This is the left outer skin of a robot's base. Datum: floor under the middle of the axle; x outward, y rearward, z up.

- The tyre's face is at x = 228. Nothing may stand beyond x = 250.
- A round lamp, 208 mm across, sits at y = 0, z = 200 and is glued in.
- A laser looks out between z = 178 and 221, from the front back to y = -112.
- End skins slide inside this one and turn a corner, rounded to 16 mm, at y = -231 (z = 46), -250 (178), -241 (240) and -181 (376), and at the rear at 235 (46) and 265 (240).
- A lid fills the rear top corner, behind a line from y = 134, z = 375 to y = 151, z = 334, then level.
- Magnets hold the inner face at z = 148, where it is upright, and at z = 352, where it leans inward by 9.5°.

It covers z = 46 to 376 and takes knocks from carts. 50 a year.

The skin leans inward at the top and a little at the bottom but is straight from front to rear. It can therefore be bent hot from flat 3 mm ABS, with no forming mould, and ABS takes knocks without cracking. The blank is sawn a little too large, not laser-cut: under a laser ABS melts and gives off poisonous hydrogen cyanide. The edges, hole and slot are routed after bending, when they can be true.

Its outer face is at x = 247 between z = 130 and 240, which leaves 16 mm to the tyre. Above that it leans in by 9.5°, below by 4°. The bends have radii of 60 and 200 mm.

The edges stop about 3 mm before the end skins' corners, so these skins always lie behind the seam. Toward the lid the gap is about 1 mm.

The lamp's hole is 208.4 mm. Between it and the laser's slot only 8 mm of sheet remain. That is the weak spot until the glued lamp stiffens it, so the bare skin needs care.

The model, in CadQuery:

```python
"""Left skin."""

import math
import cadquery as cq

SKIN = 3
SKIRT_Z = 46
SKIN_TOP = 376
SIDE_X, SKIRT_X, BELT_Z, SHOULDER_Z, LEAN = 247, 241, 130, 240, 9.5
TAIL_Y = 352
SLOT_Z = (178, 221)
SLOT_END = -112
FRONT_SEAM = [(SKIRT_Z, 228), (SLOT_Z[0], 247), (SHOULDER_Z, 238), (SKIN_TOP, 178)]  # height, distance from the axle
REAR_SEAM = [(SKIRT_Z, 232), (SHOULDER_Z, 262), (SKIN_TOP, 250)]
HATCH = [(132, SKIN_TOP), (150, 333)]
DISC_Z = 200
DISC_X = 250
BEZEL_D = 208


def tan(angle):
    return math.tan(math.radians(angle))


def outline(points):
    """A sketch through corners (u, v) or (u, v, radius)."""
    sketch = cq.Sketch().polygon([p[:2] for p in [*points, points[0]]])
    for u, v, r in (p for p in points if len(p) > 2):
        sketch = sketch.reset().vertices(cq.selectors.NearestToPointSelector((u, v, 0))).fillet(r)
    return sketch.reset()


def beside(points, distance):
    """An open run of corners moved to its left, with the radii that then belong to it."""
    out = []
    for k, here in enumerate(points):
        p = cq.Vector(*here[:2])
        a = (p - cq.Vector(*points[k - 1][:2]) if k else cq.Vector(*points[1][:2]) - p).normalized()
        b = (cq.Vector(*points[k + 1][:2]) - p).normalized() if k < len(points) - 1 else a
        q = p + cq.Vector(-a.y - b.y, a.x + b.x) * (distance / (1 + a.dot(b)))
        out.append((q.x, q.y, *(r - math.copysign(1, a.cross(b).z) * distance for r in here[2:])))
    return out


def between(table, z):
    (z0, a), (z1, b) = next((pair for pair in zip(table, table[1:]) if z <= pair[1][0]), table[-2:])
    return a + (b - a) * (z - z0) / (z1 - z0)


def side_x(z):
    return between([(SKIRT_Z, SKIRT_X), (BELT_Z, SIDE_X), (SHOULDER_Z, SIDE_X), (SKIN_TOP, SIDE_X - (SKIN_TOP - SHOULDER_Z) * tan(LEAN))], z)


SIDE_LINE = [(side_x(SKIRT_Z - 10), SKIRT_Z - 10), (SIDE_X, BELT_Z, 200), (SIDE_X, SHOULDER_Z, 60), (side_x(SKIN_TOP + 10), SKIN_TOP + 10)]
SIDE_EDGE = [(-FRONT_SEAM[0][1], SKIRT_Z), (REAR_SEAM[0][1], SKIRT_Z), (REAR_SEAM[1][1], SHOULDER_Z, 200), (between(REAR_SEAM, HATCH[1][1]), HATCH[1][1]),
             (*HATCH[1], 10), HATCH[0], (-FRONT_SEAM[3][1], SKIN_TOP), (-FRONT_SEAM[2][1], SHOULDER_Z, 40), (-between(FRONT_SEAM, SLOT_Z[1]), SLOT_Z[1], 4),
             (SLOT_END, SLOT_Z[1], 7), (SLOT_END, SLOT_Z[0], 7), (-FRONT_SEAM[1][1], SLOT_Z[0], 4)]

sheet = (
    cq.Workplane("XZ")
    .placeSketch(outline([*SIDE_LINE, *reversed(beside(SIDE_LINE, SKIN))]))
    .extrude(TAIL_Y, both=True)
)
blank = cq.Workplane("YZ").placeSketch(outline(SIDE_EDGE)).extrude(DISC_X)
bezel = cq.Workplane("YZ").center(0, DISC_Z).circle((BEZEL_D + 0.4) / 2).extrude(DISC_X)

result = sheet.intersect(blank).cut(bezel)
```
